The side guides of a roller conveyor are set in and out by hand for boxes of different widths. This rod carries one end of a guide and slides in a bracket on the conveyor's frame.

Datum: the back of the guide's bar, with the guide in its middle position.

- The bracket's bore starts 90 mm from the datum on the conveyor's chain side and 70 mm on the other side, two rods each. It is 32 mm long and takes 12 mm round stock. A knob's screw clamps the rod there.
- The guide must move 60 mm either way from the middle.
- An M6 screw comes through the guide's bar along the rod's axis and reaches 14 mm past the datum.
- A hand resting on the guide puts up to 108 N down on one rod, as far as 16 mm ahead of the datum.
- Four a conveyor, 200 a year.

With the guide fully in, the rod must still fill the bracket: 70 + 60 + 32 = 162 mm on the plain side, but 90 + 60 + 32 = 182 mm on the chain side. A 170 mm rod would do for the plain side, but on the chain side it would end 12 mm short and fill only 20 mm of the bore. So all four are 190 mm long, which leaves 8 mm to spare on the chain side.

In that position the hand's load stands up to 166 mm out from the bracket, so the rod sees 108 × 0.166 = 18 N m. On a 12 mm round that is 106 MPa, well within stainless 304.

Stainless bright bar also suits the way it is used. The rod slides through the bracket and the knob's screw bites on it, which would soon wear through plating or paint. Bright bar comes to size and needs no turning. One end is tapped M6, 16 mm deep, so the guide's screw never bottoms. The other end stays plain.

The part in FreeCAD (millimetres):

```python
"""Guide rod."""

import math
import FreeCAD as App
import Part
from FreeCAD import Vector

ROD_LONG = 190
Z = Vector(0, 0, 1)
PITCH = {3: 0.5, 4: 0.7, 5: 0.8, 6: 1, 8: 1.25, 10: 1.5, 12: 1.75, 16: 2, 20: 2.5, 22: 1.5, 13.16: 1.337}  # 13.16 is G1/4


def spun(points):
    """The solid that the section (r, z) sweeps round the z axis."""
    outline = Part.makePolygon([Vector(r, 0, z) for r, z in points + points[:1]])
    return Part.Face(outline).revolve(Vector(0, 0, 0), Z, 360)


def tip(d, point=140):
    return d / 2 / math.tan(math.radians(point / 2))


def tap(part, at, way, m, depth):
    """Tapped holes; a blind one is drilled three pitches deeper than its thread."""
    core = round(round((m - PITCH[m]) * 20 + 0.01) / 20, 2)
    end = depth + 3 * PITCH[m]
    hole = spun([(0, 0), (m / 2, 0), (m / 2, -depth), (core / 2, -depth), (core / 2, -end), (0, -end - tip(core))])
    for p in at:
        part = part.cut(hole.transformed(App.Placement(Vector(*p), App.Rotation(Z, way)).toMatrix()))
    return part


rod = Part.makeCylinder(12 / 2, ROD_LONG)
rod = tap(rod, [(0, 0, 0)], -Z, 6, 16)

result = rod
Part.show(result)
```
